This is the front of a shielded RJ45 panel jack. It frames the port, guides the plug and holds its clip. Datum: centre of the front, x rearward, z up.

- Port: 11.9 mm wide, z -4.1 to 2.7. Below it, clip steps 6.3 mm wide to z -5.7 and 4.06 mm wide to z -6.9. The clip catches at x 2.4; the plug stops at x 8.5.
- Metal housing: outline 14.5 x 16 mm, starting at x 1.4. Bore 12.3 x 14.4 mm, narrowing 1° a side. Side notches to x 4.55, z 3.3 to 7.1. Floor windows x 8.78 to 10.67, y ±3.15 to ±5.7.
- Contact carrier: above z 2.7, within y ±4.9, from x 2.1. From x 9.7 its comb reaches down to z -0.2, and from x 10.9 its foot, within y ±3, to z -6.95.
- Spring leaves touch the plug's sides at z -1.8 to 1.2; keep them free. The bridge that joins them crosses at x 10.75 to 10.9, z -2.85 to -0.35, and needs a rest below it at z -3.
- Loads: 75 N plug pull, 30 N insertion.
- V-0, -10 to 60 °C; 500,000 a year.

The plug pull has to reach the metal housing, so the clip's shoulders, the rails and their barbs are one moulding. I choose V-0 polycarbonate, because the rails must bend once as they snap in.

The plate is 1.4 mm thick, and the shoulders carry on to x 2.4, where the clip catches. Two rails run below the port, 6.3 mm apart to let the clip through, and rise at x 8.5 to stop the plug. Their barbs are 2.31 mm wide and reach z -7.5, which is 0.43 mm into the windows' front edges. The pull bears there at 75 / (2 x 2.31 x 0.43) = 38 MPa.

Two upper guides lie beside the carrier and centre the face in the bore. Between guides and rails the sides stay open for the spring leaves. Flush tabs fill the housing's notches. Rails and guides have 0.5° of draft along x; the barbs need a slide from below.

The model, in CadQuery:

```python
"""Face."""

from math import radians, tan
import cadquery as cq

NOSE_W, NOSE_H = 14.5, 16  # keystone face
PORT_W = 11.9
PORT_H = 6.8
CLIP_W = 6.3
SLOT_W = 4.06
CATCH_X, PLUG_STOP_X = 2.4, 8.5  # RJ45 jack, IEC 60603-7
PORT_Z, CLIP_Z, SLOT_Z = -4.1, -5.7, -6.9  # floors of the port and its two steps
WALL = 0.8
DRAFT = 0.5
FACE_T, TAB_X, TAB_Z = 1.4, 4.5, (3.35, 7.05)
BORE_Z = NOSE_H / 2 - WALL
GUIDE_Y, STOP_Z, LINTEL_X = 6, -1.9, 2  # plug guides
RAIL_Y, RAIL_Z, RAIL_END, RAIL_BARB_X, RAIL_BARB = 5.7, -7, 10.55, 8.9, 0.5
CORE_Y = 4.9
REST_Z = -3


def across(points, y0, y1):
    """Extrudes a side outline (x, z) from y0 to y1."""
    return cq.Workplane("XZ", origin=(0, y0, 0)).polyline(points).close().extrude(y0 - y1)


def along(x0, x1, y0, y1, z0, z1, draft=0):
    """Extrudes a rectangle from x0 to x1, narrowing by the draft."""
    width, height, d = y1 - y0, z1 - z0, lean(x1 - x0, draft)
    return (
        cq.Workplane("YZ", origin=(x0, (y0 + y1) / 2, (z0 + z1) / 2))
        .rect(width, height)
        .workplane(offset=x1 - x0)
        .rect(width - 2 * d, height - 2 * d)
        .loft(ruled=True)
    )


def both_sides(part):
    return part.union(part.mirror("XZ"))


def lean(depth, draft=DRAFT):
    return depth * tan(radians(draft))


face = (
    cq.Workplane("YZ")
    .rect(NOSE_W, NOSE_H)
    .extrude(FACE_T)
    .edges("|X")
    .fillet(0.45)
    .faces("<X")
    .edges()
    .fillet(0.3)
)

# flush side tabs
tab = (
    across(
        [(FACE_T, TAB_Z[0]), (TAB_X, TAB_Z[0] + 0.03), (TAB_X, TAB_Z[1] - 0.03), (FACE_T, TAB_Z[1])],
        GUIDE_Y,
        NOSE_W / 2 - 0.02,
    )
    .edges("|Y")
    .edges(">X")
    .fillet(0.45)
)
face = face.union(both_sides(tab))

# shoulders that catch the plug's clip and centre the face in the body
face = face.union(both_sides(along(FACE_T, CATCH_X, SLOT_W / 2, GUIDE_Y + 0.1, -BORE_Z + 0.05, CLIP_Z)))

# rails that guide and stop the plug, with a heel for the shield spring
rise, run = lean(PLUG_STOP_X - FACE_T), RAIL_END + 0.35
rails = across(
    [
        (FACE_T, RAIL_Z),
        (RAIL_BARB_X, RAIL_Z),
        (run, RAIL_Z + 0.05),
        (run, REST_Z),
        (RAIL_END, REST_Z),
        (RAIL_END, STOP_Z),
        (PLUG_STOP_X, STOP_Z),
        (PLUG_STOP_X, PORT_Z + rise),
        (FACE_T, PORT_Z),
    ],
    -RAIL_Y,
    RAIL_Y,
).intersect(both_sides(along(FACE_T, run, CLIP_W / 2, RAIL_Y, -NOSE_H, 0, DRAFT)))
barb = across(
    [
        (RAIL_BARB_X, RAIL_Z + 0.1),
        (RAIL_BARB_X, RAIL_Z - RAIL_BARB),
        (RAIL_BARB_X + 0.3, RAIL_Z - RAIL_BARB),
        (RAIL_END, RAIL_Z + 0.1),
    ],
    CLIP_W / 2 + 0.12,
    RAIL_Y - 0.12,
)
face = face.union(rails).union(both_sides(barb))

# a lintel that guards the contacts' loops, and two guides that roof the port beside the carrier
lintel = along(FACE_T, LINTEL_X, -CORE_Y - 0.2, CORE_Y + 0.2, PORT_Z + PORT_H, BORE_Z - 0.1, DRAFT)
guide = along(FACE_T, PLUG_STOP_X, CORE_Y, GUIDE_Y + 0.08, PORT_Z + PORT_H, BORE_Z - 0.1, DRAFT)
face = face.union(lintel).union(both_sides(guide))

# RJ45 opening
for width, floor in ((PORT_W, PORT_Z), (CLIP_W, CLIP_Z), (SLOT_W, SLOT_Z)):
    face = face.cut(along(0, FACE_T, -width / 2, width / 2, floor, PORT_Z + PORT_H))

result = face
```
